- Closes the top of a valve box on a robot arm, against splashes, scrap and knocks. Fitters remove it to reach the valves.
- Box: 262 mm long, 170 mm wide, 2 mm sheet. The side walls are 100 mm high and the end walls 98 mm.
- Fixing: M4 screws from outside through the side walls, 9 mm below their top edge, 66 mm behind and 62 mm ahead of the box's middle. A fitter can't hold a nut inside once the box is shut.
- The top should end level with the side walls, with no edge to catch on sheet or hoses.
- The valves are sealed in themselves.
- Volume: 150 a year.

The end walls are 2 mm lower than the sides, so a 2 mm lid lying on them ends flush. It is laser cut from DC01 and folded.

The panel is 165 mm wide over the flanges and goes between the side walls. These stand 166 mm apart, so a panel of the full width would have no play for folding errors and paint, and would jam. The screws close the 0.5 mm on each side. A flange 18 mm deep and 236 mm long runs down inside each wall, and the screws pull wall and flange together. Two millimetres hold under three turns of M4. Each flange therefore has two 5.4 mm holes for self-clinching nuts, 9 mm below the top.

At the rear a lip 140 mm wide and 14 mm deep folds down outside the end wall, 2 mm clear of it, and sheds what runs off the lid. On either side of the lip the panel is cut back level with the end wall. It would otherwise run on 4 mm past the wall, in a square tab 10.5 mm wide that can catch a hose. The front edge stays plain and ends level with the box. The flanges also stiffen the panel against a leaning hand.

The model, in CadQuery:

```python
"""Valve box lid."""

import math
import cadquery as cq

CLINCH = {3: (4.2, 6.3, 1.5), 4: (5.4, 7.9, 2)}  # self-clinching nuts: hole, body, height


def both(half):
    return -half, half


def grid(us, vs):
    return [(u, v) for u in us for v in vs]


SHEET = 2
BEND_RADIUS = 2
RELIEF = 2
BOX = (262, 170, 100)
BOX_SHEET = SHEET
LID_SCREWS = (-66, 62)
LID_SCREW_DROP = 9
LID_PLAY = 1  # between the side walls, for folding errors and paint; the screws close it

LID_NUTS = grid(LID_SCREWS, (-LID_SCREW_DROP,))
LID, LID_FLANGE, LID_LIP = (BOX[0], BOX[1] - 2 * BOX_SHEET - LID_PLAY), (118, 18), (70, 14)  # half length and height of the side flanges, and of the lip over the rear wall

zone = BEND_RADIUS + SHEET
lip_edge = LID[0] / 2 + zone
side_edge = LID[1] / 2


def flange(edge, reach, height, quarter):
    """A bend and its flange, folded down at +X and then turned to its side."""
    x, c = edge - zone, math.sqrt(0.5)
    return (
        cq.Workplane("XZ")
        .moveTo(x, 0)
        .threePointArc((x + zone * c, -zone + zone * c), (edge, -zone))
        .lineTo(edge, -height)
        .lineTo(edge - SHEET, -height)
        .lineTo(edge - SHEET, -zone)
        .threePointArc((x + BEND_RADIUS * c, -zone + BEND_RADIUS * c), (x, -SHEET))
        .close()
        .extrude(reach, both=True)
        .rotate((0, 0, 0), (0, 0, 1), quarter)
    )


# What stays flat, with a relief at both ends of each bend
# on either side of the lip the panel ends level with the end wall
panel = (
    cq.Workplane("XY")
    .rect(*LID)
    .extrude(-SHEET)
    .pushPoints(grid((0,), both(side_edge)))
    .rect(2 * LID_FLANGE[0], 2 * zone)
    .cutBlind(-SHEET)
    .pushPoints(grid(both(LID_FLANGE[0] + RELIEF / 2), both(side_edge)))
    .rect(RELIEF, 2 * zone + SHEET)
    .cutBlind(-SHEET)
    .pushPoints(grid((-lip_edge,), both(LID_LIP[0] + RELIEF / 2)))
    .rect(2 * zone + SHEET, RELIEF)
    .cutBlind(-SHEET)
)

nut_holes = (
    cq.Workplane("XZ")
    .pushPoints(LID_NUTS)
    .circle(CLINCH[4][0] / 2)
    .extrude(side_edge + 1, both=True)
)

result = (
    panel
    .union(flange(lip_edge, *LID_LIP, 180))
    .union(flange(side_edge, *LID_FLANGE, 90))
    .union(flange(side_edge, *LID_FLANGE, 270))
    .cut(nut_holes)
)
```
